Front piece of the thigh cuff of a walking aid. It ties a slanting tube to the straps that go round the leg.

Datum: centre of the cross pin; Z up the tube, X toward the thigh.
- Tube: 12 mm outside, from Z -20 upward, crossed by a 3 × 18 mm end-knurled stainless steel pin along Y. The pin turns in the tube and must stay put in this piece. The tube must be free to lean at least 13 degrees each way.
- Thigh: 320 to 520 mm round, 430 as drawn, in front of it only cloth.
- Straps: one on each side, 25 mm wide and 1.2 mm thick, looped through and folded back on themselves.
- Loads: 8 N away from the tube through the straps, 50 N along the tube.
- Sweat, and knocks against shelves.
- Room: 80 mm wide, 60 mm high.

40,000 a year.

A curved plate with two cheeks is a natural moulding; glass-filled nylon keeps the cheeks stiff and the pin tight.

The plate is 66 × 40 mm and 3 mm thick, curved to an inner radius of 68.5 mm, which matches a 430 mm thigh. On a 320 mm thigh its ends stand about 4 mm off, and on a 520 mm one its middle stands about 2 mm off, which the flesh takes up. Corners of 13 mm radius keep its outline from digging in, but not its edges, which have only cloth between them and the thigh. Left square, they would be as sharp as 60 degrees at the plate's ends. Those toward the thigh, the slots' too, are therefore rounded by 1 mm. Each cheek's top would be a sharp point of 70 degrees, and is rounded by 3 mm, which leaves it 28 mm above the pin.

Its front stands 11.6 mm from the pin. The tube can therefore lean 15 degrees one way before it meets the plate's upper edge, and about 17 the other way before its foot meets the plate.

The cheeks pass the tube with about 0.25 mm a side. Their holes are reamed in line to 2.97 mm, so the pin is pressed in them and turns in the tube. At 50 N the pressure under it is 50 / (2 × 3 × 2.8) = 3 MPa. Rounded blends of 4 mm join the cheeks to the plate.

A slot of 4.8 × 27 mm on each side takes the strap, and leaves an outer bar 5 to 7 mm wide for it to fold round.

CAD program (CadQuery, mm):

```python
"""Cuff bracket."""

import cadquery as cq
from math import asin, cos, radians, sin, tan

CUFF_TILT = 15
PIN_PRESS = 0.03
TUBE_D = 12
CUFF_PIN_D = 3
CUFF_R = 70
CUFF_T = 3
BRACKET_W, BRACKET_H, BRACKET_CORNER, CHEEK_T, CHEEK_TOP, CHEEK_FRONT, CHEEK_BLEND = 66, 40, 13, 3, 30, 4, 4
STRAP_SLOT_Y, STRAP_SLOT = 23.8, (4.8, 27)  # for 25 mm hook tape
BRACKET_X = (TUBE_D / 2 + BRACKET_H / 2 * sin(radians(CUFF_TILT))) / cos(radians(CUFF_TILT))
CUFF_X = BRACKET_X + CUFF_T / 2 + CUFF_R


def press_hole(pin):
    """The reamed size for a pressed pin."""
    return pin - min(PIN_PRESS, pin / 100)


CHEEK_Y = TUBE_D / 2 + 0.15
CHEEK_SLOPE = [(-1, CHEEK_TOP), (BRACKET_X + 1.5, BRACKET_H / 2 - 0.5)]


def bracket_moulding(draft=0.5):
    back = BRACKET_X + CUFF_T + CUFF_R * (1 - cos(asin(BRACKET_W / 2 / CUFF_R))) + 1
    root = CHEEK_Y + CHEEK_T - 0.1
    blend_x = CUFF_X - ((CUFF_R + CUFF_T / 2 + CHEEK_BLEND) ** 2 - (root + CHEEK_BLEND) ** 2) ** 0.5

    front = -CHEEK_FRONT - 1
    y0, y1 = CHEEK_Y + 0.15, CHEEK_Y + CHEEK_T - 0.15
    growth = (back - front) * tan(radians(draft))
    slabs = (
        cq.Workplane("XY")
        .polyline([(front, y0), (back, y0 - growth), (back, y1 + growth), (front, y1)])
        .close()
        .extrude(BRACKET_H, both=True)
        .mirror("XZ", union=True)
    )
    cheeks = (
        cq.Workplane("XZ")
        .polyline([(BRACKET_X + 1.5, 0.5 - BRACKET_H / 2), *reversed(CHEEK_SLOPE),
                   (-CHEEK_FRONT, CHEEK_TOP - 10), (-CHEEK_FRONT, 1.5 - BRACKET_H / 2)])
        .close()
        .extrude(BRACKET_W / 2, both=True)
        .edges("|Y")
        .filter(lambda e: e.Center().x < 0)
        .fillet(3)  # the front corners and the top
        .intersect(slabs)
    )

    depth = back - (BRACKET_X - CHEEK_BLEND)
    outline = cq.Sketch().rect(BRACKET_H + 0.3, BRACKET_W).vertices().fillet(BRACKET_CORNER)
    slot = cq.Sketch().rect(STRAP_SLOT[1], STRAP_SLOT[0]).vertices().fillet(1)
    part = cq.Workplane("ZY", origin=(back, 0, 0)).placeSketch(outline).extrude(depth, taper=0.7)
    for side in (1, -1):
        part = part.cut(
            cq.Workplane("ZY", origin=(back, side * STRAP_SLOT_Y, 0)).placeSketch(slot).extrude(depth, taper=-0.7)
        )

    cuff = cq.Workplane("XY", origin=(CUFF_X, 0, 0))
    curve = cuff.circle(CUFF_R + CUFF_T / 2).extrude(BRACKET_H, both=True)
    for side in (1, -1):  # the cheeks' blends
        blend = (
            cq.Workplane("XY")
            .polyline([(blend_x, side * (root - 1)), (blend_x, side * (root + CHEEK_BLEND)), (CUFF_X, 0)])
            .close()
            .extrude(BRACKET_H, both=True)
            .cut(
                cq.Workplane("XY")
                .center(blend_x, side * (root + CHEEK_BLEND))
                .circle(CHEEK_BLEND + 0.05)
                .extrude(BRACKET_H, both=True)
            )
        )
        curve = curve.union(blend)
    part = part.intersect(curve).cut(cuff.circle(CUFF_R - CUFF_T / 2).extrude(BRACKET_H, both=True))

    # the edges toward the thigh, the slots' too
    part = part.faces().sort(lambda f: f.Area())[-1].edges().fillet(1)
    return part.union(cheeks)


moulding = bracket_moulding()
pin_hole = cq.Workplane("XZ").circle(press_hole(CUFF_PIN_D) / 2).extrude(BRACKET_W / 2, both=True)

result = moulding.cut(pin_hole)
```
